- Purpose: carry the moving end of a cable chain behind a measuring machine's right column, and travel with it.
- Datum: x = 0 at the column's outer side, y = 0 at its rear face, positive backward, z = 0 at the top of the foot it stands on.
- Chain end: 61 mm wide, centred on x = 17, lying on a surface at z = 30. Two M3 screws come from above at x = 4.5 and 29.5, y = 39.
- Column: cast iron, solid up to z = 26, with a 7 mm wall above. It can be tapped on its side.
- The cables run forward from the chain, beside the column.
- Room: a fixed side panel at x = 53, a pleated cover at z = 58. The foot continues behind the column below z = 0.
- Load: 20 N from chain and cables, at low acceleration.
- 150 a year, indoors.

The chain ends behind the column, but the solid iron is on its side. So a shelf runs back along the side and turns in behind the column to the full 61 mm of the chain's end.

It is one piece of 2 mm steel, laser-cut, with a single bend. The flange hangs down from the shelf against the column, and two M4 screws hold it at z = 9, well inside the solid part. The shelf's top is at z = 30, where the chain needs it. Its outer edge, at x = 47.5, keeps 5 mm from the panel.

Clinch nuts under the shelf take the chain's M3 screws, so they can be driven from above with nothing held below.

From the end of the flange to the chain's screws is 42 mm. There 20 N bends a section 42.5 x 2 mm with 20 x 42 x 6 / (42.5 x 2²) = 30 MPa, low for mild steel.

CAD program (FreeCAD, mm):

```python
"""Y chain arm. Holds the chain's moving end behind the right column.
Drawn in the machine's coordinates: the brief's datum lies at x = 357, y = 275, z = 692, with the same axes."""

import math
import FreeCAD as App
import Part
from FreeCAD import Vector

SIDES = (-1, 1)
HEAVY_SHEET = 2
CLEARANCE = {2: 2.4, 3: 3.4, 4: 4.5, 5: 5.5, 6: 6.6, 8: 9, 10: 11}
CLINCH = {3: (4.2, 6.3, 1.5), 4: (5.4, 7.9, 2)}  # shank, body, height
COLUMN_X = {-1: (-385, -320), 1: (225, 357)}
COLUMN_REAR = 275
FOOT_BOTTOM = 668
FOOT_T = 24
FOOT_TOP = FOOT_BOTTOM + FOOT_T
CHAIN_BRACKET = 18
Y_CHAIN = (374, 425, 678.5)  # middle of the loop

CHAIN_INSIDE = (18, 50)  # height, width
CHAIN_OUTSIDE = (23, 61)
CHAIN_RADIUS = 55
CHAIN_MOVING = 120  # length of the moving run at mid travel
CHAIN_INNER = CHAIN_RADIUS - CHAIN_OUTSIDE[0] / 2


def outline(corners, axis="z", at=0):
    """A face square to that axis, through corners (u, v) or (u, v, radius)."""
    points = [Vector(c[0], at, c[1]) if axis == "y" else Vector(c[0], c[1], at) for c in corners]
    ends, arcs = [], []
    for k, point in enumerate(points):
        before = (points[k - 1] - point).normalize()
        after = (points[(k + 1) % len(points)] - point).normalize()
        radius = (*corners[k], 0)[2]
        half = before.getAngle(after) / 2
        setback = radius / math.tan(half)
        start, end = point + before * setback, point + after * setback
        ends.append((start, end))
        if radius:
            middle = point + (before + after).normalize() * (radius * (1 / math.sin(half) - 1))
            arcs.append(Part.Arc(start, middle, end).toShape())
        else:
            arcs.append(None)
    edges = []
    for k, arc in enumerate(arcs):
        edges.append(Part.makeLine(ends[k - 1][1], ends[k][0]))
        if arc:
            edges.append(arc)
    return Part.Face(Part.Wire(edges))


x, top, end = COLUMN_X[1][1], Y_CHAIN[2] + CHAIN_INNER, Y_CHAIN[1] - CHAIN_MOVING
left, right = (Y_CHAIN[0] + side * CHAIN_OUTSIDE[1] / 2 for side in SIDES)
flat = x + 2 * HEAVY_SHEET + 1

# The section of the sheet, bent to an inside radius of one thickness
folded = outline([
    (right, top),
    (x, top, 2 * HEAVY_SHEET),
    (x, FOOT_TOP + 1),
    (x + HEAVY_SHEET, FOOT_TOP + 1),
    (x + HEAVY_SHEET, top - HEAVY_SHEET, HEAVY_SHEET),
    (right, top - HEAVY_SHEET),
], "y", 208)
arm = folded.extrude(Vector(0, COLUMN_REAR - 3 - 208, 0))

tongue = outline([
    (flat, COLUMN_REAR - 3),
    (right, COLUMN_REAR - 3),
    (right, end + CHAIN_BRACKET, 3),
    (left, end + CHAIN_BRACKET, 3),
    (left, end - 4, 3),
    (flat, end - 4, 3),
], "z", top - HEAVY_SHEET).extrude(Vector(0, 0, HEAVY_SHEET))
part = arm.fuse(tongue).removeSplitter()

# Clearance holes for the M4 screws into the column's foot
for y in (218, 262):
    part = part.cut(Part.makeCylinder(CLEARANCE[4] / 2, HEAVY_SHEET, Vector(x, y, FOOT_TOP + 9), Vector(1, 0, 0)))

# Holes for the M3 clinch nuts that hold the chain's moving end
for side in SIDES:
    seat = Vector(Y_CHAIN[0] + side * CHAIN_INSIDE[1] / 4, end + CHAIN_BRACKET / 2, top - HEAVY_SHEET)
    part = part.cut(Part.makeCylinder(CLINCH[3][0] / 2, HEAVY_SHEET, seat))

result = part
Part.show(result)
```
